Ten laptops stand on edge on this shelf in a charging cart, 216 N in all, with thin steel dividers between them. It spans 573 mm between two side walls and starts at a bulkhead. Take y forward from the bulkhead and x from the middle. Eleven dividers, 1 mm thick and 42 mm apart, each have two tabs 16 mm long, centred at y = 50 and 345. The front tab has a toe reaching 5 mm further forward, which goes in from above and is then drawn forward under the shelf. A stiffener 54 mm wide is welded underneath, centred at y = 210. The front must offer a face at y = 419.2 for a door buffer 12 mm high, centred 10 mm below the shelf's top. Ten push-in lead clips need 5 mm holes in that face, 42 mm apart and 13 mm below the top. Three go in each cart, 6,000 a year.

The shelf is a pan of 1 mm DC01 steel with all four edges folded down 20 mm. Side and rear flanges give laps for welding to the walls and bulkhead. The front one stiffens the free edge and is deep enough for the buffer and the clip holes.

Each divider gets two slots 1.6 mm wide, which leaves room for the powder coat on both pieces. The rear slot is 17 mm long for its 16 mm tab. The front one is 22 mm long and set back, so that the 21 mm toe drops through. When the divider is drawn forward, the toe hooks about 4.5 mm under the sheet.

That makes 22 slots and 10 holes of only two widths, which suits a turret punch. Flanges stop 2.5 mm short of the corners as bend relief. The shelf is welded in before coating.

The part in CadQuery (millimetres):

```python
"""Shelf."""

import cadquery as cq

WIDTH = 575
DEPTH = 633
SHEET = 1
PLATE = 3
SETBACK = 2.5  # a flange ends this far short of a corner, as bend relief
INSIDE = WIDTH / 2 - SHEET
BULKHEAD_Y = 180
LEVEL, BAY, BAYS = 338, 42, 10
SHELF_Z = [220 + LEVEL * i for i in range(3)]
BAY_X = [BAY * (i - (BAYS - 1) / 2) for i in range(BAYS)]
DIVIDER_X = [BAY * (i - BAYS / 2) for i in range(BAYS + 1)]
SLIT = (1.6, 14)
TAB_Y = (50, 345)
TAB = 16
TOE = 5
SHELF_LIP = 20
CLIP_HOLE = 5
CLIP_Z = [z + LEVEL - 13 for z in SHELF_Z]
LEAF_D = 28
BUFFER = (24, 12, 6)
SQUEEZE = 1.2
STOP_Y = LEAF_D + BUFFER[2] - SQUEEZE


def block(w, length, top, bottom, radius):
    """A block with its two top edges along y rounded."""
    return (
        cq.Workplane("XY", origin=(0, 0, bottom))
        .box(w, length, top - bottom, centered=(True, True, False))
        .edges("|Y and >Z")
        .fillet(radius)
    )


def folded(w, length, h, t=SHEET):
    """A sheet under z = 0 with its two sides along y folded down at right angles."""
    return block(w, length, 0, -h, 2 * t).cut(block(w - 2 * t, length, -t, -h, t))


def pan(w, d, h):
    """A sheet under z = 0 with four flanges folded down."""
    sides = folded(w, d - 2 * SETBACK, h)
    ends = folded(d, w - 2 * SETBACK, h).rotate((0, 0, 0), (0, 0, 1), 90)
    return sides.union(ends)


depth = DEPTH - STOP_Y - BULKHEAD_Y - SHEET
part = pan(2 * INSIDE, depth, SHELF_LIP).translate((0, depth / 2, 0))

for y, toe in zip(TAB_Y, (0, TOE)):
    slits = (
        cq.Workplane("XY")
        .pushPoints([(x, y - toe / 2) for x in DIVIDER_X])
        .rect(SLIT[0], TAB + toe + 1)
        .extrude(PLATE, both=True)
    )
    part = part.cut(slits)

clip_holes = (
    cq.Workplane("XZ", origin=(0, depth, 0))
    .pushPoints([(x, CLIP_Z[0] - SHELF_Z[1]) for x in BAY_X])
    .circle(CLIP_HOLE / 2)
    .extrude(PLATE, both=True)
)
part = part.cut(clip_holes)

result = part
```
